- A hand brace is slit along the little-finger edge, so that a stiff hand can be laid in. This part closes the slit at the middle of the hand.
- Slit: about 9 mm wide, between two panels whose outer face is plush.
- Path square across the edge of the hand, on the brace's outer face: nearly flat on the palm, a bend of about 13 mm radius, then one of about 23 mm radius onto the back. It turns through about 163 degrees in all.
- It stays attached to the back panel when open.
- The wearer's other hand opens and closes it many times a day, without tools.
- Load: the closing pull of the brace only; no motor force passes here.
- Dry, next to clothing. 50 needed a year.

One sound hand must work this closure, which rules out laces and buckles. Hook tape grips the plush that is already there, so the palm panel needs no counterpart.

The band is a plain straight strip, 20 mm wide, 1.5 mm thick and about 89 mm long. Laser cutting suits fifty a year and seals the edges in the same pass. Because the strip crosses the edge of the hand squarely, it lies flat without being cut to a curve.

The length follows from the slit. Some 30 mm of bare hooks lie on the palm panel and give about 600 mm². A similar length on the back leaves room for the sewn end. With that end fixed, the band can't be lost, and the free end is on the palm, within reach of the other hand.

Left bare from end to end, about 9 mm of hooks would face the skin in the slit and could chafe it. So soft tape, closely woven and about 0.3 mm thick, is sewn over the hooks on the 49 mm from the back end to just past the slit. Bare hooks at the free end would grip the plush to its very edge and leave the other hand nothing to pull, so the last 10 mm on the palm are covered too, as a tab. With both covered, a strip of 74 mm would keep only 15 mm of hook, or 300 mm²; at 89 mm it keeps 30 mm, or 600 mm². The plush gives way to the soft tape's thickness, and the model leaves that tape out.

The model, in CadQuery:

```python
"""Hand band. A straight strip of hook tape: sewn to the brace's back, it crosses the slit and hooks onto the palm side."""

import math

import cadquery as cq

CLOTH = 1.5
HAND_BAND_W = 20
# Soft tape, not drawn, covers the hooks on the first 10 mm, which are the tab, and on the last 49 mm, from just past the slit to the back end
HAND_BAND = ((-22, 36.9), -83, [26.6, (14, 83), 2, (23.5, 80), 7])  # its start on the palm and its heading; then straights, and arcs by radius and angle


def along_x(x):
    return cq.Workplane("YZ").workplane(offset=x)


def laid_line(start, heading, steps, aside):
    """Points along a strip, aside to the left of its middle: the start, the end of each step, and halfway round each arc."""
    (x, y), way = start, math.radians(heading)
    points = [(x - aside * math.sin(way), y + aside * math.cos(way))]
    for step in steps:
        if isinstance(step, tuple):
            radius, angle = step
            turn = math.radians(angle) / 2
            moves = [(2 * radius * math.sin(abs(turn) / 2), turn)] * 2  # two half arcs, by chord and turn
        else:
            moves = [(step, 0)]
        for chord, turn in moves:
            x += chord * math.cos(way + turn / 2)
            y += chord * math.sin(way + turn / 2)
            way += turn
            points.append((x - aside * math.sin(way), y + aside * math.cos(way)))
    return points


thickness = CLOTH
length = HAND_BAND_W
left = laid_line(*HAND_BAND, thickness / 2)
right = laid_line(*HAND_BAND, -thickness / 2)

cloth = (
    along_x(-HAND_BAND_W / 2)
    .moveTo(*left[0])
    .lineTo(*left[1])
    .threePointArc(left[2], left[3])
    .lineTo(*left[4])
    .threePointArc(left[5], left[6])
    .lineTo(*left[7])
    .lineTo(*right[7])
    .lineTo(*right[6])
    .threePointArc(right[5], right[4])
    .lineTo(*right[3])
    .threePointArc(right[2], right[1])
    .lineTo(*right[0])
    .close()
    .extrude(length)
)

result = cloth
```
